A 3 m catamaran rides on a road trailer and slides off it at a ramp. This part lies under one keel and carries that hull.

Positions are fore and aft from the front bearer's centreline.
- Below: two steel bearers, at 0 and 920 mm, each with an upright M8 bolt hole on the keel's line. A 50 mm wide steel rail joins them, its top flush with theirs.
- Above: the keel's flat, about 75 mm wide, from 300 mm ahead to 1,020 mm behind. It lies 25 mm above the bearers.
- Load: half of a 350 kg boat, three times over on bumps, so 5.2 kN. The boat's centre of mass is 410 mm behind.
- The polyethylene hull must slide along it without catching or being scored.
- Salt water, sun and grit.
- 24 a year.

The hull has to slide, so I want a slippery face no harder than the hull itself. Timber with carpet holds salt water and grit. Solid black HDPE doesn't rot, and bar stock only needs sawing, drilling and a little milling.

The section is 90 × 25 mm. The 25 fills the gap under the keel, and the 90 leaves about 7 mm beyond each side of the keel's flat. The length is 1,240 mm, from 230 mm ahead of the front bearer to 1,010 mm behind it, so it stops just short of the end of the flat. Pressure is low: 5,200 N / (75 × 1,240) = 0.06 MPa.

The steel rail backs it between the bearers, so it needs no stiffness there. Two M8 screws, 920 mm apart, hold it from the top. Countersunk heads would lie only 0.1 mm below the face, so a little wear would bare steel that scores the keel. Each screw therefore has a flat-bottomed pocket 12 mm deep, for a button head on a 24 mm washer. Together these stand 6.4 mm high, so they lie 5.6 mm below the face.

Two round holes would hold the bar fast, though HDPE grows about 0.17 mm per metre and kelvin more than steel: 920 mm × 0.00017 × 40 K = 6.3 mm in the sun, enough to arch it off the rail. So only the front pocket is round, 26 mm across, over a 9 mm hole. The aft one is 26 × 40 mm over a 9 × 23 mm slot, both lengthwise, which lets the bar move 7 mm each way. The aft nut is only run up snug, so that the bar can slide, and must be a lock nut, as a plain one would shake off on the road.

The model, in OpenSCAD:

```openscad
// Bunk. z runs aft, with the front bearer's centreline at z = 1230; y is down, so the keel lies on the -y face.

$fn = 96;

CLEAR = 9;  // for M8
BEARER_Y = [1230, 2150];
BUNK = [90, 25];
BUNK_ENDS = [1000, 2240];
SCREW_POCKET = [26, 12];  // width and depth, for an M8 button head on a 24 mm washer, well below the sliding face
SLIDE = 14;  // the aft hole and its pocket are so much longer, so that the bar may grow and shrink by 7 mm
eps = 0.01;

// A round hole at the front bearer and a slot at the aft one, sunk to depth from the keel's face
module screw_holes(d, depth) {
    translate([0, depth - BUNK[1] / 2, 0])
        rotate([90, 0, 0])
            linear_extrude(depth + eps) {
                translate([0, BEARER_Y[0]])
                    circle(d = d);
                hull()
                    for (side = [-1, 1])
                        translate([0, BEARER_Y[1] + side * SLIDE / 2])
                            circle(d = d);
            }
}

difference() {
    translate([-BUNK[0] / 2, -BUNK[1] / 2, BUNK_ENDS[0]])
        cube([BUNK[0], BUNK[1], BUNK_ENDS[1] - BUNK_ENDS[0]]);
    screw_holes(SCREW_POCKET[0], SCREW_POCKET[1]);
    screw_holes(CLEAR, BUNK[1] + eps);
}
```
